At 3,030 rpm and up to 0.18 N m, this hollow shaft links a small motor to the cam of a strain wave gear, with an 8.97 mm tube turning slowly inside it. Take the front bearing's front face as zero, rearwards positive: the steel cam has a 12 mm bore with two flats 11.6 apart from -9 to -4.9 mm and must stay centred and fixed against 42 N of thrust; a 13 mm lip seal runs from -3.6 to -0.6 mm; bearings are 15 × 21 × 4 at 0 and 12 × 18 × 4 at 18.6 mm; the rotor, 14 mm bore, lies from 5.5 to 14.5 mm with a 2 × 2 × 6 key. An M12 × 0.5 nut behind the rear bearing clamps bearing, spacer and rotor. It works from -10 to 50 °C, and 1,200 a year are needed.

Torque hardly loads this shaft. Even taking only the round tube left inside the cam's flats, 11.58 outside and 9.5 inside, 180 N mm gives about 1.1 MPa. So it can be light: 7075-T6, turned and milled, then hard anodised for the seal's lip.

The 9.5 mm bore clears the inner tube by 0.26 mm. Both journals and the seats of rotor and cam are turned in one chucking. The cam's seat is 12.03 mm, a press fit that centres the cam and holds the thrust, while the flats carry the torque. Aluminium shrinks more than steel, but 30 K of cooling costs only 11e-6 × 12 × 30 = 0.004 mm of that grip.

A 16.4 mm collar separates the front bearing, which comes from the front, from the rotor, which comes from the rear. The keyway is 1.2 deep and leaves 1.05 mm of wall. The rear end carries the M12 × 0.5 thread.

CAD program (build123d, mm):

```python
"""Motor shaft. From the front: the cam's seat with its flats, the seal's land, journal, collar, rotor seat, journal, and M12x0.5 for the nut.

z runs rearwards, and the front bearing's front face is at z = 25."""

from build123d import *

PILOT_PLAY = 0.05       # the rotor's seat, which is bonded
CLOSE = 0.02            # play across the cam's two flats
GRIP = 0.01             # journals, k5
CAM_GRIP = 0.03         # H6/r5: it centres the cam, holds it against the gear's thrust, and stays tight in the cold
LEAD_IN = 0.3
BREAK = 0.15
Z_CAM_TOP = 20.1
FLAT_DEEP = 0.2
CAM_FLATS = (0, 180)    # the shaft drives the cam by two flats in its bore
SHAFT_SEAL = (13, 19, 3)
ROTOR_BORE_D = 14
ROTOR_L = 9
Z_ROTOR = 30.5
KEY_W, KEY_L, KEYWAY_DEEP = 2, 6, 1.2   # DIN 6885 A
Z_KEY = Z_ROTOR + ROTOR_L / 2
FRONT_BEARING = (15, 21, 4)
SHAFT_BEARING = (12, 18, 4)
SHAFT_D, SEAT_D, BEARING_W = SHAFT_BEARING
FRONT_D = FRONT_BEARING[0]
SHAFT_BORE_D = 9.5
COLLAR_D = 16.4
Z_SHAFT = 16
Z_FRONT_BEARING = 25
Z_SHAFT_END = 52.2
Z_SHAFT_THREAD = 48.4
Z_HUB = Z_FRONT_BEARING + FRONT_BEARING[2]
WASHER_GAP = 0.6
Z_WASHER = Z_FRONT_BEARING - WASHER_GAP
Z_SEAL = Z_WASHER - SHAFT_SEAL[2]


def profile(outside, inside):
    """Outer and inner outline of a turned piece, each rising, from corners (diameter, z) or (diameter, z, chamfer)."""
    corners = outside + inside[::-1]
    points = [Vector(c[0] / 2, c[1]) for c in corners]
    cut = []
    for k, (corner, here) in enumerate(zip(corners, points)):
        neighbours = (points[k - 1], points[(k + 1) % len(points)])
        ends = [here + (p - here).normalized() * corner[2] for p in neighbours] if len(corner) > 2 else [here]
        cut.append([(round(p.X, 4), round(p.Y, 4)) for p in ends])
    return sum(cut[:len(outside)], []), sum(cut[len(outside):], [])[::-1]


def half_section(outlines):
    with BuildSketch(Plane.XZ) as sketch:
        Polygon(*outlines[0], *outlines[1][::-1], align=None)
    return sketch.sketch


Z_ROTOR_TOP = Z_ROTOR + ROTOR_L
CAM_AF = SHAFT_D - 2 * FLAT_DEEP
FLAT_R, CAM_FLAT_L = (CAM_AF - CLOSE) / 2, Z_CAM_TOP + LEAD_IN - Z_SHAFT
KEYWAY_R = ROTOR_BORE_D / 2 - KEYWAY_DEEP
MOTOR_SHAFT = profile(
    [(SHAFT_D + CAM_GRIP, Z_SHAFT, LEAD_IN), (SHAFT_D + CAM_GRIP, Z_CAM_TOP), (SHAFT_SEAL[0], Z_SEAL), (SHAFT_SEAL[0], Z_FRONT_BEARING),
     (FRONT_D + GRIP, Z_FRONT_BEARING, LEAD_IN), (FRONT_D + GRIP, Z_HUB), (COLLAR_D, Z_HUB), (COLLAR_D, Z_ROTOR), (ROTOR_BORE_D - PILOT_PLAY, Z_ROTOR),
     (ROTOR_BORE_D - PILOT_PLAY, Z_ROTOR_TOP - LEAD_IN, LEAD_IN), (SHAFT_D + GRIP, Z_ROTOR_TOP - LEAD_IN), (SHAFT_D + GRIP, Z_SHAFT_THREAD - LEAD_IN),
     (SHAFT_D, Z_SHAFT_THREAD), (SHAFT_D, Z_SHAFT_END, LEAD_IN)],
    [(SHAFT_BORE_D, Z_SHAFT, BREAK), (SHAFT_BORE_D, Z_SHAFT_END, BREAK)])

with BuildPart() as shaft:
    revolve(half_section(MOTOR_SHAFT), Axis.Z)
    with Locations(*[Rot(0, 0, angle) * Pos(FLAT_R, 0, Z_SHAFT) for angle in CAM_FLATS]):
        Box(1, SHAFT_D, CAM_FLAT_L, align=(Align.MIN, Align.CENTER, Align.MIN), mode=Mode.SUBTRACT)
    with BuildSketch(Plane.YZ.offset(KEYWAY_R)):
        with Locations((0, Z_KEY)):
            SlotOverall(KEY_L, KEY_W, rotation=90)
    extrude(amount=KEY_W, mode=Mode.SUBTRACT)

result = shaft.part
```
